Two toothed flanges of a robot arm are drawn together by a split ring. This is one half of it. Datum: the flanges' parting plane is z = 0 and the ring's split is y = 0.

- Flange rims: 94 mm diameter, necks 88 mm. The rims' backs slope at 30° to the parting plane and meet the necks at z = ±4.63 mm. Between the rims runs a shallow hollow, 0.8 mm deep.
- Free width between neighbours: 14 mm.
- The opposite half has M4 threads along y at x = ±51 mm.
- A rubber band sits on the ring at 112 mm diameter. Its lips, 1.1 mm deep, need room beyond z = ±5.3 mm.
- Closing force on the flanges: at least 11 kN.
- Must open for service.
- 30,000 a year.

The groove does the work: two 30° flanks wedge the rims together as the halves close. An M4 at 2.6 N m pulls about 2.6 / (0.2 × 0.004) = 3.2 kN. Round the ring, with friction of 0.15, that gives 2π × 3.2 × 0.63 = 13 kN. Uneven friction will take some of this, so it needs a test.

The groove clears rims and necks by 0.4 mm, and each half stops 0.5 mm short of the split. Only the flanks touch, and the screws never run out of travel.

Between the flanks the wall bulges into the hollow of the rims, which leaves about 2 mm of metal inside the 4.5 mm screw holes. The heads sit in notches 7 mm from the split.

At 30,000 a year die casting in A380 gives groove, 2° draft and band rebates in one shot. Only notches and holes are cut afterwards. The half is 11.9 mm wide, about 1 mm clear of each neighbour.

The model, in OpenSCAD:

```openscad
// Large clamp half, plain.

$fn = 96;

FLANK = 30;  // of teeth and clamp groove, to the parting plane
CLAMP_SLIT = 1;  // between the halves
CLAMP_PLAY = 0.4;  // over the rims and round the neck
CLAMP_DRAFT = 2;
BAND_LIP = 1.1;
BAND_ROOM = 1.7;

span = 14;
slide = 1;
cove_r = 4;
cove_w = 2.4;
crest = 0.5;
m = 4;
clear = 4.5;  // ISO 273
seat = 7;
screw = 20;
od = 112;
rim = 94;
neck = 88;
screw_x = 51;
tapped = false;

eps = 0.01;

flank_foot = cove_w + crest + (rim - neck) / 2 * tan(FLANK);
clamp_wide = span - 2 * slide - 0.1;
clamp_notch = tapped ? screw - seat - 1 : seat;

// The clamp's inside from its lower to its upper face: two flanks, and between them a bulge that makes room for the screws.
function clamp_groove() =
    let (
        bore = neck / 2 + CLAMP_PLAY,
        root = rim / 2 + CLAMP_PLAY,
        lip = flank_foot - (bore - neck / 2) * tan(FLANK),
        deep = flank_foot - (root - neck / 2) * tan(FLANK),
        bulge = cove_w - CLAMP_PLAY / 2,
        a = asin(bulge / cove_r),
        steps = 24
    )
    concat(
        [[bore, -clamp_wide / 2], [bore, -lip], [root, -deep]],
        [for (i = [0 : steps])
            let (t = a * (2 * i / steps - 1))
            [root + cove_r * (cos(a) - cos(t)), cove_r * sin(t)]],
        [[root, deep], [bore, lip], [bore, clamp_wide / 2]]
    );

module clamp_blank() {
    half = clamp_wide / 2;
    floor_z = span / 2 - BAND_ROOM;
    rebate = od / 2 - BAND_LIP - 0.2;
    corner = [
        [rebate - 0.2, half],
        [rebate, floor_z],
        [od / 2 - floor_z * tan(CLAMP_DRAFT), floor_z]
    ];
    difference() {
        rotate_extrude(angle = 180, $fn = 360)
            polygon(concat(
                clamp_groove(),
                corner,
                [[od / 2, 0]],
                [for (i = [2 : -1 : 0]) [corner[i][0], -corner[i][1]]]
            ));
        translate([-od, -od, -span])
            cube([2 * od, od + CLAMP_SLIT / 2, 2 * span]);
    }
}

module clamp_screws() {
    for (x = [-screw_x, screw_x])
        translate([x, seat, 0])
            rotate([-90, 0, 0])
                cylinder(d = tapped ? m : clear, h = od, center = true);
}

// for the screw's head or tip
module notches() {
    for (side = [-1, 1])
        hull()
            for (x = [screw_x, screw_x + 2 * m])
                translate([side * x, clamp_notch, 0])
                    rotate([-90, 0, 0])
                        cylinder(r = m, h = od / 2 + eps);
}

difference() {
    clamp_blank();
    clamp_screws();
    notches();
}
```
